In an air cylinder of 25 mm bore, this part turns air pressure into force on the rod, in both directions. 20,000 are needed a year. Zero is the face that meets the rod's shoulder.

- The rod has a 9.98 mm shank, then a 6.95 mm seat to 9 mm, then an M6 stud to 20 mm. A standard M6 nut, 5.2 mm high, is tightened to 5 Nm.
- It carries three bought or moulded rings: a two-way rubber seal, 19 mm inside, 2.1 mm wide and 3.5 mm high; a slit magnet ring 24 x 19 x 2.8 mm; and a slit plastic bearing ring 24.8 x 22.4 x 2.8 mm.
- Bumpers 19 mm outside and 13 mm inside stop it at both ends. Their faces are 63.5 mm apart, and the stroke must be 50 to 51 mm.
- The rod's other bearing is in front, so the bearing ring should sit far back.
- Thrust 491 N; end blow about 1.9 kN. Low moving mass.

The stroke allows a length of 12.5 to 13.5 mm. I take 13, which holds three grooves with lands of at least 1 mm and leaves 7 mm of stud for the nut.

Aluminium 6061-T6 keeps it to about 12 g. It is turned from bar, with grooves 2.5, 3 and 3 mm wide to suit standard blades. The seal goes in front, the magnet in the middle and the bearing ring at the rear, for the longest base. The seal's groove floor is 19 mm, so its 3.5 mm height is pressed to 3 in the bore.

At 24.4 mm the body clears the bore by 0.3 mm all round, and the bearing ring stands 0.2 mm above it, so the metal doesn't rub.

The 7 mm seat is 9.5 mm deep, so the rod's shoulder bears before the seat bottoms. Preload is 5 / (0.2 x 0.006) = 4.2 kN, on 35 mm²: 118 MPa.

The model, in CadQuery:

```python
"""Piston."""

import cadquery as cq

EDGE = 0.3  # chamfer on turned edges
PISTON_D, PISTON_L = 24.4, 13
SEAT_D, SEAT_DEPTH, STUD_HOLE, HOLE_EDGE = 7, 9.5, 6.2, 0.2  # leave broad faces for shoulder and nut
SEAL_GROOVE, MAGNET_GROOVE, WEAR_GROOVE = (19, 1.2, 2.5), (19, 4.8, 3), (22.4, 8.8, 3)


def band(outer, inner, z, width):
    """A plain ring or groove."""
    return cq.Workplane("XY", origin=(0, 0, z)).circle(outer / 2).circle(inner / 2).extrude(width)


part = (
    cq.Workplane("XY")
    .circle(PISTON_D / 2)
    .extrude(PISTON_L)
    .edges("%CIRCLE")
    .chamfer(EDGE)
    .faces(">Z")
    .workplane()
    .hole(STUD_HOLE)
    .faces("<Z")
    .workplane()
    .hole(SEAT_D, SEAT_DEPTH)
)
for end in ("<Z", ">Z"):
    part = part.faces(end).edges(cq.selectors.RadiusNthSelector(0)).chamfer(HOLE_EDGE)
for groove in (SEAL_GROOVE, MAGNET_GROOVE, WEAR_GROOVE):
    part = part.cut(band(PISTON_D, *groove))

result = part
```
